- The middle piece of a coupling that turns an encoder with a motor shaft at up to 3000 rpm.
- Two steel hubs face each other 3.5 mm apart. Each is 4 mm thick with a 14 mm body and two wings, 4 mm wide, spanning 23 mm. One pair of wings stands square to the other.
- The axes may lie a few hundredths of a millimetre apart, and the gap may vary by 0.6 mm either way.
- No lost motion: one encoder count is 0.022°, or 0.004 mm at the wings. This must hold with wear and up to 85 °C.
- The encoder is lowered on blind, with its wings up to 6° out.
- Room: 36 mm across and 12 mm long, from the back of one hub to just past the back of the other.
- 20,000 a year, without lubrication.

No moulded slot stays within 0.004 mm of a wing, so the slots must be sprung. I mould the slider in acetal, which slides dry on steel and makes a good spring.

It is a ring of 23 mm outside and 19 mm bore on a 1.8 mm web, with a slot across each face, the one square to the other. Each slot has one stiff flank. Opposite it, at both ends, slits free a tongue that is 1.6 mm thick at its root. Free, the slot is 3.7 mm wide, so a 4 mm wing, whose lower edge touches each tongue 5 mm above its root, bends it by 0.3 mm and is held on the stiff flank with about 10 N when new. Windows in the web let the tongues start low in the ring, which gives them 7.2 mm of length.

Hub and web stand 0.85 mm apart, 0.6 mm clear of the slot's root radius. A chamfer 1.2 mm wide on the stiff flank leads in a wing that is 6° out.

The part in build123d (millimetres):

```python
"""Coupling slider. A ring on a web, with a slot across each face, the one square to the other. Tongues, drawn free, press the wings on the stiff flanks, so that the encoder has no backlash."""

from math import radians, tan
from build123d import *

DRAFT = 1.5
WING_W = 4
SLIDER_D, SLIDER_BORE, SLIDER_SLOT, SLIDER_WEB, WING_GRIP = 23, 19, 3.8, 1.8, 0.3
SLIDER_ROOT_R = 0.25
SLIDER_LEAD = (1.2, 0.7)
TONGUE_T, TONGUE_FOOT, TONGUE_LEAD = 1.6, 1.5, 0.9  # a spring tongue at each end of a slot: its root, the rim under it, its chamfer
SLIT_W, SLIT_R, TONGUE_WINDOW, SLIDER_WEB_R = 1.2, 0.5, 4.8, 0.5  # the slits beside a tongue, its window in the web, and the web's blend into the rim


def lean(height, angle=DRAFT):
    return height * tan(radians(angle))


def outline(corners, plane=Plane.XY):
    """A closed sketch through corners (x, y) or (x, y, radius)."""
    with BuildSketch(plane) as shape:
        with BuildLine():
            Polyline([c[:2] for c in corners], close=True)
        make_face()
        for radius in sorted({c[2] for c in corners if len(c) > 2}):
            spots = [Vector(c[:2]) for c in corners if c[2:] == (radius,)]
            fillet([v for v in shape.vertices() if any((Vector(v) - s).length < 1e-4 for s in spots)], radius)
    return shape.sketch


def section(corners):
    """A half section (radius, z), to be revolved about z."""
    return outline(corners, Plane.XZ)


SLIDER_HALF = SLIDER_SLOT + SLIDER_WEB / 2
TONGUE_ROOT = TONGUE_FOOT - SLIDER_HALF
TONGUE_FACE = WING_GRIP - WING_W / 2
TONGUE_X = TONGUE_FACE + lean(SLIDER_WEB / 2 - TONGUE_ROOT) - TONGUE_T / 2


def slider_slot(way):
    """A slot with one stiff flank and, between two slits, one tongue; way is +1 for the one along y in the upper face, -1 for the one along x in the lower."""
    flank, root, tip = WING_W / 2, SLIDER_WEB / 2, SLIDER_HALF - SLIDER_LEAD[1]
    front, back = TONGUE_X + TONGUE_T / 2, TONGUE_X - TONGUE_T / 2
    corners = [(flank + SLIDER_LEAD[0], SLIDER_HALF), (flank, tip), (flank, root, SLIDER_ROOT_R),
               (front + SLIT_W + lean(root - TONGUE_ROOT), root), (front + SLIT_W, TONGUE_ROOT, SLIT_R), (front, TONGUE_ROOT, SLIT_R),
               (TONGUE_FACE, root), (TONGUE_FACE, tip - TONGUE_LEAD), (TONGUE_FACE - TONGUE_LEAD, tip), (back + lean(tip - TONGUE_ROOT), tip),
               (back, TONGUE_ROOT, SLIT_R), (back - SLIT_W, TONGUE_ROOT, SLIT_R), (back - SLIT_W - lean(SLIDER_HALF - TONGUE_ROOT), SLIDER_HALF)]
    with BuildPart() as slot:
        extrude(outline([(x, way * z, *radius) for x, z, *radius in corners], Plane.XZ if way > 0 else Plane.YZ), amount=SLIDER_D, both=True)
    return slot.part


outer, inner, slant = SLIDER_D / 2, SLIDER_BORE / 2, lean(SLIDER_HALF)
with BuildPart() as rim:
    revolve(section([(inner + slant, -SLIDER_HALF), (outer - slant, -SLIDER_HALF), (outer, 0), (outer - slant, SLIDER_HALF), (inner + slant, SLIDER_HALF), (inner, 0)]))
    for way in (-1, 1):
        add(slider_slot(way), mode=Mode.SUBTRACT)
with BuildPart() as slider:
    Cylinder((inner + outer) / 2, SLIDER_WEB)
    with BuildSketch(Plane.XY.offset(-SLIDER_WEB / 2)):
        with Locations((TONGUE_X, inner), (TONGUE_X, -inner), (inner, TONGUE_X), (-inner, TONGUE_X)):
            RectangleRounded(TONGUE_WINDOW, TONGUE_WINDOW, SLIT_R)
    windows = extrude(amount=SLIDER_WEB / 2, taper=DRAFT, mode=Mode.SUBTRACT)
    mirror(windows, about=Plane.XY, mode=Mode.SUBTRACT)
    add(rim.part)
    fillet([e for e in slider.edges().filter_by(GeomType.CIRCLE) if abs(e.radius - inner - lean(SLIDER_WEB / 2)) < 1e-4], SLIDER_WEB_R)

result = slider.part
```
